- In a two-stage robot gearbox, a motor pinion drives this wheel, and the wheel drives the shaft it sits on.
- Torque on the shaft: 190 N m rated, 320 N m peak, reversing.
- Datum: a shoulder on the shaft, formed by the end of its own teeth (53 mm across). Heights run away from it.
- Shaft: 30.04 mm from 0 to 30, where a roller bearing begins. Key 8 wide, 3 proud, from 3 to 25.
- Motor pinion: module 1.5, 15 teeth, shifted +0.35, 102.75 mm away, from 0 to 28.
- A large gear on a parallel axis overlaps this wheel's face; it ends at −2.
- Oil bath. The shop hobs teeth and cannot grind them; 0.15 mm of play in this mesh is allowed.
- Yearly need: 1,500.

The mating pinion and centre distance call for 122 teeth, shifted −0.35, and a tip diameter of 185 mm.

The drive goes through the press fit. The bore is 30 mm on a 30.04 mm seat, which gives about 136 MPa. With a friction of 0.12 over 26 mm, less the keyway, that holds some 550 N m, 1.7 times the peak. The key alone would be overloaded, so it is only a safeguard.

A 50 mm hub stands 2 mm proud and bears on the shaft's shoulder. It sets the toothed disc 4 mm from the large gear instead of 2 mm. The teeth are 24 mm wide and lie wholly within the pinion's, and 4 mm remain to the bearing.

42CrMo4, induction-hardened at the teeth only, keeps the disc true. Each tooth is thinned by 0.075 mm, half the allowed play, because the flanks are not ground. The disc is left solid, which is simple to turn.

The part in CadQuery (millimetres):

```python
"""Stage wheel. Its axis is z, and the shaft's shoulder, the brief's datum, lies at z = -215; heights run toward +z."""

import math
import cadquery as cq

CHAMFER = 0.5
SHIFT = -0.35  # of the module
MODULE, COUNT, BACKLASH = 1.5, 122, 0.05
HUB_START, START, END = -215, -213, -189
HUB = 50
STAGE_BORE = 30
KEY_WIDTH, KEY_HEIGHT, KEY_SUNK = 8, 7, 4


def polar(radius, angle):
    return radius * math.cos(math.radians(angle)), radius * math.sin(math.radians(angle))


def turned_blank():
    """The hub and rim with their bore, with the outer corners chamfered."""
    tip = round(MODULE * (COUNT + 2 + 2 * SHIFT), 2) / 2
    hub, bore, c = HUB / 2, STAGE_BORE / 2, CHAMFER
    points = [
        (bore + c, HUB_START),
        (hub - c, HUB_START),
        (hub, HUB_START + c),
        (hub, START),
        (tip - c, START),
        (tip, START + c),
        (tip, END - c),
        (tip - c, END),
        (bore + c, END),
        (bore, END - c),
        (bore, HUB_START + c),
    ]
    return cq.Workplane("XZ").polyline(points).close().revolve(360, (0, 0), (0, 1))


def tooth_gaps():
    """Involute tooth gaps, 20 degrees, with a tooth on +x."""
    pressure = math.radians(20)
    pitch = MODULE * COUNT / 2
    base, root, beyond = pitch * math.cos(pressure), pitch + (SHIFT - 1.25) * MODULE, pitch + (SHIFT + 1.1) * MODULE
    width = math.pi / 2 + BACKLASH - 2 * SHIFT * math.tan(pressure)

    def flank(radius, side):
        roll = math.acos(base / radius)
        half = width / COUNT - (math.tan(pressure) - pressure) + (math.tan(roll) - roll)
        return polar(radius, side * math.degrees(half))

    radii = [root + (beyond - root) * (k / 5) ** 1.5 for k in range(6)]
    gap = (
        cq.Workplane("XY", origin=(0, 0, START))
        .spline([flank(r, -1) for r in radii])
        .lineTo(beyond + MODULE, 0)
        .lineTo(*flank(beyond, 1))
        .spline([flank(r, 1) for r in reversed(radii)])
        .close()
        .extrude(END - START)
        .val()
    )
    return cq.Workplane("XY").polarArray(0, 180 / COUNT, 360, COUNT).eachpoint(lambda loc: gap.moved(loc))


way_top = STAGE_BORE / 2 - KEY_SUNK + KEY_HEIGHT + 0.3
keyway = cq.Workplane("XY", origin=(0, 0, HUB_START)).box(
    way_top, KEY_WIDTH, END - HUB_START, centered=(False, True, False)
)

result = turned_blank().cut(tooth_gaps()).cut(keyway)
```
